Each of two bays in a delivery robot needs a removable partition that splits it between two guests; 6,000 a year. Staff slide it in from the front. A guest who opens one door must not be able to pull it out or push it aside.

Measure forward from the bay's back wall, and up from its floor. The ceiling is 292.7 mm high at the back and 300 mm at 350 mm forward. All inner edges are rounded at 12 mm. On the centre line, guides on the back wall form a groove 15 mm deep, 3.8 mm wide at its bottom and flared to 14 mm at its mouth. The floor ends at 391 mm and has a slot about 4 mm wide from 375 mm on. A plate 304 mm up has a slot 3.8 mm wide from 373 mm on. Each shut door holds a flat web 395 mm forward, starting 5 mm off the centre line. A parcel that leans or slides sideways presses on the partition with up to 20 N.

The partition must come out for staff but not for guests, so the doors themselves lock it. Its front edge carries a T-shaped nose 24 mm wide. Either shut door overlaps that nose by 7 mm and stops it about 1 mm into its travel, so opening one door frees nothing.

The panel is 3 mm ABS, moulded and parted on its middle plane, which lets the nose and the ribs be drawn from both sides. It enters the rear groove with 0.4 mm each side. At the front, a tooth 15 mm long stands out above and below and drops 2.5 mm into the two slots, which are open toward the front. Groove and teeth hold both ends against the 20 N.

A guest could push a flat panel aside by hand. Over a span of 380 mm, with ABS at 2300 MPa, 20 N in the middle bows it by 20 × 380³ / (48 × 2300 × 664) = 15 mm. At some 65 N the bow is about 49 mm, which draws the ends 15 mm together and pulls the rear edge out of its groove. So each face has five level ribs, 9 mm high and 1.8 mm thick at the root. They run from the nose to 20 mm short of the back wall, 5 mm clear of the groove's guides, and lie within the nose's width.

The ribs raise the 664 mm⁴ to about 6720, ten times as much: 20 N in the middle bows the panel 1.5 mm, and 100 N 7 mm. A push near the top edge is harder on it. If the upper half alone bears 100 N, it bows by 100 × 380³ / (48 × 2300 × 3360) = 15 mm, which draws the edge out by 1.4 mm of the 14 mm that it stands in the groove. The ribs' stress is then 100 × 380 / 4 × 10.5 / 3360 = 30 MPa, and ABS yields at about 40. Ribs 6 mm high would reach 48 MPa.

The top edge falls from 298.5 to 291 mm toward the back, under the sloping ceiling. The rear corners have 14 mm radii to clear the bay's 12 mm ones.

The model, in CadQuery:

```python
"""Divider. Either shut door traps its T-shaped nose, and a tooth above and below keeps its front from being pushed aside.
x runs backward, with the bay's back wall at x = 160; y runs up from the bay's floor, and z across from the middle plane."""

import cadquery as cq

PLATE = 3.04
WALL, DRAFT = 3, 1  # mouldings
POST = (10, 25, 660)
HANGER_L = 40
ROOM = (POST[2] - HANGER_L - 2 * PLATE) / 2  # from the underside of the bay's floor to the plate over the bay
BAY_BACK = 160
BAY_R = 12
MOUTH, APRON = -190, -231  # front ends of the bay's ceiling and of its floor
DIVIDER_T = 3
DIVIDER_H = (298.5, 291)
DIVIDER_NOSE = (24, 2.5)
TOOTH = (15, 2.5)
DIVIDER_FRONT = APRON - DIVIDER_NOSE[1] - 0.5
RIB_H, RIB_T, RIB_PITCH = 9, 1.85, 65  # height over each face; thickness on the middle plane, which leaves 1.8 at the root
RIB_END = BAY_BACK - 20  # clear of the guides that form the rear groove

(high, low), (wide, thick), (long, deep) = DIVIDER_H, DIVIDER_NOSE, TOOTH
panel = (
    cq.Workplane("XY")
    .workplane(offset=-DIVIDER_T / 2)
    .polyline([(DIVIDER_FRONT + 1, 0), (BAY_BACK - 1, 0), (BAY_BACK - 1, low), (MOUTH, high), (DIVIDER_FRONT + 1, high)])
    .close()
    .extrude(DIVIDER_T)
    .edges("|Z and >X")
    .fillet(BAY_R + 2)
)
teeth = (
    cq.Workplane("XY", origin=(APRON, -deep, 0))
    .box(long, ROOM - WALL + 2 * deep, DIVIDER_T, centered=(False, False, True))
    .edges("|Z")
    .fillet(1.5)
)
nose = (
    cq.Workplane("XY")
    .center(DIVIDER_FRONT + thick / 2, high / 2)
    .rect(thick, high - 4)
    .extrude(wide / 2, both=True, taper=DRAFT)
)
rib_front = DIVIDER_FRONT + thick / 2  # inside the nose
ribs = (  # level ribs keep a push from bowing the panel out of its groove
    cq.Workplane("XY")
    .center((rib_front + RIB_END) / 2, low / 2)
    .rarray(1, RIB_PITCH, 1, 5)
    .rect(RIB_END - rib_front, RIB_T)
    .extrude(DIVIDER_T / 2 + RIB_H, both=True, taper=DRAFT)
)

result = panel.union(teeth).union(nose).union(ribs)
```
